Behind the gear of a right-angle tool holder, the spindle's tail needs a support that comes off for assembly. Distances are along the spindle from the input axis.

The housing has a 60 mm bore, open at a flat face at 54.5. The bearing is a taper roller type, 47 mm outside. Its outer ring rests toward the gear, at 35.75, and the bearing ends at 51. A 32 mm lock nut follows, and the spindle ends at 59. The gear turns just ahead: its teeth end at 31 on a 48 mm diameter, and a 34 mm hub runs on to 35.

The bearing carries about 3 kN radially. Axial load pushes its outer ring toward the gear. Grease must stay in and coolant out. Stay within 70 mm of the input axis. We build 400 a year.

This cover decides how well the rear bearing lines up with the front one. So it is turned from 42CrMo4, and its 59.98 mm register and the 47 mm bearing seat are ground in one holding.

I sink the bearing into the register instead of hanging it outside the housing. The shoulder at 35.75 takes the axial load and presses the cover into the housing, so four M5 screws on a 51 mm square only hold it in place. The front face stops at 32.25, which is 1.25 mm clear of the gear's teeth, and a 40 mm hole leaves 3 mm round the hub.

An O-ring groove in the register seals the joint and still leaves 5.3 mm of wall. The flange is 64 mm square and 4 thick. A 53 mm boss runs out to 62.5, so a pressed sealing cap can close the bore past the spindle's end.

CAD program (build123d, mm):

```python
"""Rear cover."""

from build123d import *

WIDTH = 109
SIDE = WIDTH / 2
LEAD_R = 0.3
LEAD_L = 0.9
REAR_BEARING = (20, 47, 15.25, 14, 12)
PRELOAD_SHIM = (20, 28, 2)
GEAR_BACK = 35
GEAR_BORE = 60
REAR_NUT = GEAR_BACK + PRELOAD_SHIM[2] + REAR_BEARING[3]
REAR_SEAT = REAR_NUT - REAR_BEARING[2]
REAR_W, REAR_T, REAR_PITCH, REAR_BOSS = 64, 4, 51, (53, 62.5)


def gland(d, at, cord, squeeze=0.2):
    """An O-ring groove in a shaft of diameter d, z rising."""
    root, half = d / 2 - (1 - squeeze) * cord, cord * 2 / 3
    return [(d / 2, at - half), (root, at - half), (root, at + half), (d / 2, at + half)]


def lead_in(d, at, way=1):
    """The mouth of a bore that runs this way from it, z rising."""
    return [(d / 2 + LEAD_R, at), (d / 2, at + way * LEAD_L)][::way]


REAR_FRONT, REAR_GLAND, REAR_D = REAR_SEAT - 3.5, SIDE - 3, GEAR_BORE - 0.02
REAR_OUT = [(REAR_D / 2 - 0.6, REAR_FRONT), (REAR_D / 2, REAR_FRONT + 1.5), *gland(REAR_D, REAR_GLAND, 1.5), (REAR_D / 2, SIDE), (REAR_W / 2, SIDE), (REAR_W / 2, SIDE + REAR_T),
            (REAR_BOSS[0] / 2, SIDE + REAR_T), (REAR_BOSS[0] / 2, REAR_BOSS[1] - 0.5), (REAR_BOSS[0] / 2 - 0.5, REAR_BOSS[1])]
REAR_IN = [(20, REAR_FRONT), (20, REAR_SEAT), (REAR_BEARING[1] / 2, REAR_SEAT), *lead_in(REAR_BEARING[1], REAR_BOSS[1], -1)]


def corners(w, h, x=0):
    return [(x + a * w / 2, b * h / 2) for a in (-1, 1) for b in (-1, 1)]


def rear_outline():
    with BuildSketch() as outline:
        RectangleRounded(REAR_W, REAR_W, (REAR_W - REAR_PITCH) / 2)
    return outline.sketch


with BuildPart() as cover:
    with BuildSketch(Plane.XZ):
        Polygon(*REAR_OUT, *REAR_IN[::-1], align=None)
    revolve(axis=Axis.Z)
    with BuildSketch(Plane.XY.offset(SIDE)):
        add(rear_outline())
        Circle(REAR_BEARING[1] / 2, mode=Mode.SUBTRACT)
    extrude(amount=REAR_T)
    with Locations(*[(x, y, SIDE + REAR_T) for x, y in corners(REAR_PITCH, REAR_PITCH)]):
        CounterSinkHole(2.75, 5.6, REAR_T, 90)

result = cover.part
```
